- Top of a robot car's battery bay, and the seat of its removable controller.
- Datum: centre of the underside, y lengthwise, rear positive.
- Lies on a steel frame with M3 threads at (±16.5, ±31.5).
- Holds two end walls by tabs 10 × 2 mm, 2.6 mm high, at (±19, ±68.5).
- A 140 × 70 mm deck is cemented on top, so the top must be flat.
- The controller's carrier has flush 6 mm steel discs at (±24, −30.5) and (±24, 47). Magnets of 6 × 2 mm in this part hold them.
- Six wires, 1.4 and 1.8 mm thick, rise near (0, 59.5).
- On each side three 1.1 mm leads run hidden beneath it, out to x ±33. The tyres begin at x ±48.5.
- 400 a year; dry classrooms.

Flush magnets and screw heads call for blind pockets and countersinks, which a router cuts in one set-up from above. Laser cutting only goes through. The material is ABS sheet, which also cements well to the deck.

At 3 mm, the sheet takes 6.1 mm pockets 2 mm deep with 1 mm left under the magnets. The tabs end 0.4 mm below the top. The countersinks are 6.8 mm across.

The plate is 143 × 73 mm. That covers the leads at x ±33 with 3.5 mm to spare and leaves an even 1.5 mm border round the deck, bevelled by 0.8 mm.

The tab slots are 2.4 mm wide with round ends, as a cutter leaves them. Their straight part is the full 10 mm, so the tabs' square corners fit. Outside them 1.8 mm of plate remains, 1 mm at the bevelled top. The wires get a round-ended slot, 20 × 9 mm.

CAD program (OpenSCAD, mm):

```openscad
// Lid.

$fn = 96;

eps = 0.01;
SIDES = [-1, 1];

function corners(x, y) = [for (j = SIDES, i = SIDES) [i * x, j * y]];

M3_CLEAR = 3.4;
M3_SINK = 6.8;
BIG_MAGNET_D = 6;
MAGNET_H = 2;
GLUE_PLAY = 0.1;
CARRIER_MAGNETS = [for (y = [-30.5, 47], side = SIDES) [side * 24, y]];
LID_W = 73;
LID_L = 143;
LID_T = 3;
LID_R = 8;
LID_BEVEL = 0.8;
LID_SCREWS = corners(16.5, 31.5);
SLOT_Y = 59.5;
SLOT_L = 20;
SLOT_W = 9;
WALL_Y = 68.5;
WALL_T = 2;
TAB_X = 19;
TAB_W = 10;
TAB_PLAY = 0.4;

// Rounded plate with a bevel around its top edge
module plate() {
    hull()
        for (p = corners(LID_W / 2 - LID_R, LID_L / 2 - LID_R))
            translate(p) {
                cylinder(r = LID_R, h = LID_T - LID_BEVEL);
                translate([0, 0, LID_T - LID_BEVEL])
                    cylinder(r1 = LID_R, r2 = LID_R - LID_BEVEL, h = LID_BEVEL);
            }
}

// Slot through the lid, length measured between the end centres
module slot(length, width) {
    translate([0, 0, -eps])
        linear_extrude(LID_T + 2 * eps)
            hull()
                for (side = SIDES)
                    translate([side * length / 2, 0])
                        circle(d = width);
}

// Countersunk screw hole, 90 degree head
module screw_hole() {
    sink_h = (M3_SINK - M3_CLEAR) / 2;
    translate([0, 0, -eps])
        cylinder(d = M3_CLEAR, h = LID_T + 2 * eps);
    translate([0, 0, LID_T - sink_h])
        cylinder(r1 = M3_CLEAR / 2, r2 = M3_SINK / 2 + eps, h = sink_h + eps);
}

module lid() {
    difference() {
        plate();
        translate([0, SLOT_Y])
            slot(SLOT_L - SLOT_W, SLOT_W);
        for (p = corners(TAB_X, WALL_Y))
            translate(p)
                slot(TAB_W, WALL_T + TAB_PLAY);
        for (p = CARRIER_MAGNETS)
            translate([p.x, p.y, LID_T - MAGNET_H])
                cylinder(d = BIG_MAGNET_D + GLUE_PLAY, h = MAGNET_H + eps);
        for (p = LID_SCREWS)
            translate(p)
                screw_hole();
    }
}

lid();
```
